A field robot's control side needs an outer skin that sheds rain and braces the frame. x is from the robot's middle, z from the ground.

- Frame surface: 598 mm from the centre plane up to z 1,380, then radius 598 to the crown, where the opposite skin meets it. Ends at x ±625.
- Supports: hoops x ±516, rims ±594; stringers at z 1,011, 1,318 and 8, 32, 56, 88°; the battery box's upper flange, riveted at x ±142, z 578.
- Clamp screws, M5: x ±473, ±502 at z 576, 600; x ±532, ±561 at z 588.
- Hatch and control panel, M6: x ±280; z 683, 953 and 1,112, 1,256. Access behind both.
- Battery, 860 × 260 mm, slides out at z 238–498. Lid screws, M6: x ±483, z 288, 472.
- Fittings: M16, M40, M22 at x −386, z 1,139, 921, 725; M25 at x ±473, z 669.
- Wheels sweep beyond x ±532 below z 528.
- 50 yearly.

I make the whole side from one 2 mm 5052 sheet. Flat, it is 1,250 mm wide and about 2,130 long. A 1,250 × 2,500 sheet would leave the laser no margin along the two long edges, so it comes out of a standard 1,500 × 3,000 sheet and has no joint below the crown. The laser cuts every opening, and rolling gives the quarter arch.

Below z 565 the skin narrows to a 1,040 mm apron, 12 mm clear of the wheels' sweep at each side. It runs down to z 195 to cover the battery.

The battery's opening is 924 × 306 mm, which lets the pack be lifted a little on its way out. The hatch and panel openings are 524 mm wide, inside their screws. Those screws go into M6 clinch nuts, in 8.7 mm holes. All large openings have rounded corners.

The 37 rivet holes of 4.1 mm serve as the drilling template for the welded frame behind. White powder coat protects the outside.

The part in CadQuery (millimetres):

```python
"""Skin near."""

import math
import cadquery as cq

HOOP_X = 516
HOOP_W = 40
HOOP_T = 3
NODE_SCREWS = [(44, 588), (15, 588), (-15, 576), (-15, 600), (-44, 576), (-44, 600)]
TONGUE_W = 32
NODE_X = HOOP_X + (HOOP_W - 2 * HOOP_T - TONGUE_W) / 2
SHELL_L = 1250
SHELL_R = 600
SPRING = 1380
SKIN_T = 2
SKIN_IN = SHELL_R - SKIN_T
SKIN_Z, APRON_Z, APRON_L = 565, 195, 1040
RIVET_X, BRACE_X, BRACE_Z, RIM_X, APRON_RIVET = 172, 311, 1318, 594, (142, 578)
ROWS = [(1011, 0), (SPRING, 8), (SPRING, 32), (SPRING, 56), (SPRING, 88)]
RIM_ROWS = [(804, 0), (1120, 0), (SPRING, 5.5), (SPRING, 34), (SPRING, 54), (SPRING, 84)]
DOOR_SCREW_X = 280
DOOR_SCREW_IN = 52
WINDOW_W = 524
CONTROL_Z, CONTROL_H, HATCH_Z, HATCH_H, WINDOW_IN = 1184, 248, 818, 374, 26
FITTING_X, AERIAL_Z, SOCKET_Z, SWITCH_Z = -386, 1139, 921, 725
ELBOW_X = 473
ELBOW_Z = 669
BOX_WINDOW = (924, 306)
LID_Z = 380
LID_SCREWS = [(x, y) for x in (-483, 483) for y in (-92, 92)]
CLEAR = {3: 3.4, 4: 4.5, 5: 5.5, 6: 6.6, 8: 9, 12: 13}  # ISO 273 clearance holes
CLINCH = {4: (5.4, 7.9, 2), 5: (6.4, 8.7, 2), 6: (8.7, 11, 4)}  # shank, body, height
RIVET_HOLE = 4.1


def grid(dx, dy, x=0, y=0):
    return [(x + i * dx / 2, y + j * dy / 2) for i in (-1, 1) for j in (-1, 1)]


def arch_point(radius, angle):
    """A point (y, z) on the near half of the arch, the angle counted up from the spring."""
    a = math.radians(angle)
    return -radius * math.cos(a), SPRING + radius * math.sin(a)


def on_arch(station, radius):
    """A workplane on the near half of the arch, its z pointing outward."""
    z, angle = station
    a = math.radians(angle)
    out = (0, -math.cos(a), math.sin(a))
    return cq.Workplane(cq.Plane((0, radius * out[1], z + radius * out[2]), (1, 0, 0), out))


def wall(radius):
    """The near wall as a drawing board: x along the robot, y the height, z outward."""
    return cq.Workplane("XZ", origin=(0, -radius, 0))


def window(body, length, width, r, z):
    """An opening with round corners in the near wall."""
    opening = wall(SHELL_R).moveTo(0, z).rect(length, width).extrude(-SKIN_T).edges("|Y").fillet(r)
    return body.cut(opening)


def doorway(body, z, height):
    body = window(body, WINDOW_W, height - 2 * WINDOW_IN, 15, z)
    screws = grid(2 * DOOR_SCREW_X, height - 2 * DOOR_SCREW_IN, y=z)
    return body.pushPoints(screws).hole(CLINCH[6][0], SKIN_T)


# the near side of the arch, up to the seam at the crown
SEAM = 90 - math.degrees(math.atan2(1, 2 * SHELL_R))
skin = (
    cq.Workplane("YZ")
    .moveTo(-SHELL_R, SKIN_Z)
    .lineTo(-SHELL_R, SPRING)
    .threePointArc(arch_point(SHELL_R, SEAM / 2), arch_point(SHELL_R, SEAM))
    .lineTo(*arch_point(SKIN_IN, SEAM))
    .threePointArc(arch_point(SKIN_IN, SEAM / 2), (-SKIN_IN, SPRING))
    .lineTo(-SKIN_IN, SKIN_Z)
    .close()
    .extrude(SHELL_L / 2, both=True)
)

apron = (
    wall(SKIN_IN)
    .moveTo(0, (SKIN_Z + APRON_Z) / 2)
    .rect(APRON_L, SKIN_Z - APRON_Z)
    .extrude(SKIN_T)
    .edges("|Y and <Z")
    .fillet(50)
)
skin = skin.union(apron)

# the skins are the templates for their rivets: hoops, stringers, rims and battery boxes are drilled through them, after welding
for rows, columns in ((ROWS, (RIVET_X, HOOP_X)), (RIM_ROWS, (RIM_X,))):
    for row in rows:
        skin = (
            skin.copyWorkplane(on_arch(row, SHELL_R + 1))
            .pushPoints([(way * x, 0) for x in columns for way in (-1, 1)])
            .hole(RIVET_HOLE, SKIN_T + 2)
        )

WALL_RIVETS = [(-BRACE_X, BRACE_Z), (0, BRACE_Z), (BRACE_X, BRACE_Z), APRON_RIVET, (-APRON_RIVET[0], APRON_RIVET[1])]
SKIN_SCREWS = [(way * (NODE_X + x), z) for way in (-1, 1) for x, z in NODE_SCREWS]

skin = (
    skin.copyWorkplane(wall(SHELL_R))
    .pushPoints(WALL_RIVETS)
    .hole(RIVET_HOLE, SKIN_T)
    .pushPoints(SKIN_SCREWS)
    .hole(6, SKIN_T)
    .pushPoints([(x, LID_Z + y) for x, y in LID_SCREWS])
    .hole(CLEAR[6], SKIN_T)
    .pushPoints([(-ELBOW_X, ELBOW_Z), (ELBOW_X, ELBOW_Z)])
    .hole(25.5, SKIN_T)
)

skin = window(skin, *BOX_WINDOW, 20, LID_Z)
skin = doorway(skin, HATCH_Z, HATCH_H)
skin = doorway(skin, CONTROL_Z, CONTROL_H)

for z, d in ((AERIAL_Z, 16.5), (SOCKET_Z, 40.5), (SWITCH_Z, 22.5)):
    skin = skin.pushPoints([(FITTING_X, z)]).hole(d, SKIN_T)

result = skin
```
